Design the body of a switchable magnetic foot that holds a welding track to mild steel plate; 800 are needed a year. On 5 mm plate each foot must pull at least 770 N when on, and let go when its rotor is turned about a quarter. The bought rotor is 38 mm in diameter and 88 mm long, is magnetised across and gives 2.8 mWb. In front of it, in the same bore, sits a 16 mm long brass switch. A 4 × 40 mm dowel, upright, crosses the switch 10 mm behind the bore's mouth and 18 mm beside its axis. An aluminium bracket lands 55 mm above the plate. Its two M5 screws stand diagonally, 14 mm along and 17 mm across from the foot's middle. The foot works among spatter and grinding dust.

The body must lead flux to the plate and not round it, so it is mild steel, milled from bright bar of 110 × 50 × 55 mm and blackened. The 38 mm bore is 105 mm deep and leaves a 5 mm end wall against dust.

Above and below the bore, 8.5 mm of steel would join the poles and could carry about 3.8 mWb at 2.13 T, more than the rotor gives. A 6.5 mm deep slot on each side leaves 2 mm webs, which take only about 0.89 mWb. The end wall joins the poles too: 5 × 42 mm between the slots, it takes about 0.45 mWb. That leaves 1.46 mWb for the plate.

The lower slot is 26 mm wide, so each sole is 11.2 mm wide after its chamfer. A 5 mm plate saturates near 1.17 mWb; on soles this narrow that pulls about 880 N. The upper slot is only 12 mm wide, which leaves room for the M5 threads beside it.

CAD program (CadQuery, mm):

```python
"""Magnet block."""

import cadquery as cq

PITCH = {3: 0.5, 4: 0.7, 5: 0.8, 6: 1, 8: 1.25, 12: 0.75, 16: 1.5}
EDGE, LEAD_IN = 0.8, 0.4  # chamfers of milled outlines and of fitted bores
PRESS = 0.02  # the hole that grips an m6 dowel pin is so much under it

MAGNET_L, MAGNET_W, MAGNET_H, ROTOR_D, ROTOR_BORE = 110, 50, 55, 38, 105
FLUX_SLOT_W, SOLE_SLOT_W, FLUX_SLOT_H = 12, 26, 6.5  # thin webs between the poles, and narrow soles that hold 880 N on 5 mm plate
POLE_SCREWS = [(-14, -17), (14, 17)]
SWITCH_PIN_AT = 10
SWITCH_PIN_Y = 18

part = (
    cq.Workplane("XY")
    .box(MAGNET_L, MAGNET_W, MAGNET_H, centered=(True, True, False))
    .edges("|X")
    .chamfer(EDGE)
)
for z, width in ((0, SOLE_SLOT_W), (MAGNET_H - FLUX_SLOT_H, FLUX_SLOT_W)):
    slot = cq.Workplane("XY", origin=(0, 0, z)).box(MAGNET_L, width, FLUX_SLOT_H, centered=(True, True, False))
    part = part.cut(slot)

# rotor bore
rotor_bore = (
    cq.Workplane("YZ", origin=(-MAGNET_L / 2, 0, MAGNET_H / 2))
    .circle(ROTOR_D / 2)
    .extrude(ROTOR_BORE)
)
part = part.cut(rotor_bore).faces("<X").edges("%CIRCLE").chamfer(LEAD_IN)

# stop pin and bracket screws
top = cq.Workplane("XY", origin=(0, 0, MAGNET_H))
part = (
    part.copyWorkplane(top)
    .pushPoints([(SWITCH_PIN_AT - MAGNET_L / 2, SWITCH_PIN_Y)])
    .hole(4 - PRESS, 41)
    .copyWorkplane(top)
    .pushPoints(POLE_SCREWS)
    .hole(5, 8.5)
    .copyWorkplane(top)
    .pushPoints(POLE_SCREWS)
    .hole(5 - PITCH[5], 8.5 + 3 * PITCH[5])
)

result = part
```
